Each drive unit of an indoor base rests its front on a swivelling caster. You are designing the roller in it.

It turns on a fixed steel pin, 3 mm in diameter, whose axis is 12 mm above the floor. The fork's cheeks are 16.6 mm apart, and its hollow has a radius of 12.8 mm round the pin. The load reaches 75 N. At full speed with the unit turning, the roller runs at about 450 rpm, and the caster often swivels on the spot on hard, smooth floors. Nobody will oil it. Eight a year are needed.

With no oil on the pin, the roller has to be its own bearing, so I make it of acetal. A bore of 3.1 mm runs directly on the steel pin. At 75 N the pressure is 75 / (3 × 16) = 1.6 MPa. At 450 rpm the bore rubs at π × 3 × 450 / 60 000 = 0.07 m/s, and pressure times speed is 0.11 MPa m/s. Plain acetal stands only about 0.1 dry, so the bar has to be a PTFE-filled grade, which stands at least twice that.

The pin's height fixes the diameter at 24 mm, which leaves 0.8 mm to the fork's hollow. A width of 16 mm leaves 0.3 mm at each cheek. Both rims have 2 mm chamfers, so only the middle 12 mm touches the floor. That shortens the line that scrubs when the caster swivels on the spot and keeps sharp edges off the floor.

It is turned and reamed from bar in one chucking, so the tread runs true to the bore; the parted end is then faced and chamfered.

The model, in FreeCAD:

```python
"""Caster roller."""

import FreeCAD as App
import Part
from FreeCAD import Vector

ROLLER_D = 24
ROLLER_W = 16

ROLLER_BORE, ROLLER_CHAMFER = 3.1, 2

r, c = ROLLER_D / 2, ROLLER_CHAMFER
roller = Part.makeCylinder(r, ROLLER_W)
rims = [e for e in roller.Edges if isinstance(e.Curve, Part.Circle)]
roller = roller.makeChamfer(c, rims)
roller = roller.cut(Part.makeCylinder(ROLLER_BORE / 2, ROLLER_W + 2, Vector(0, 0, -1)))

result = roller
Part.show(result)
```
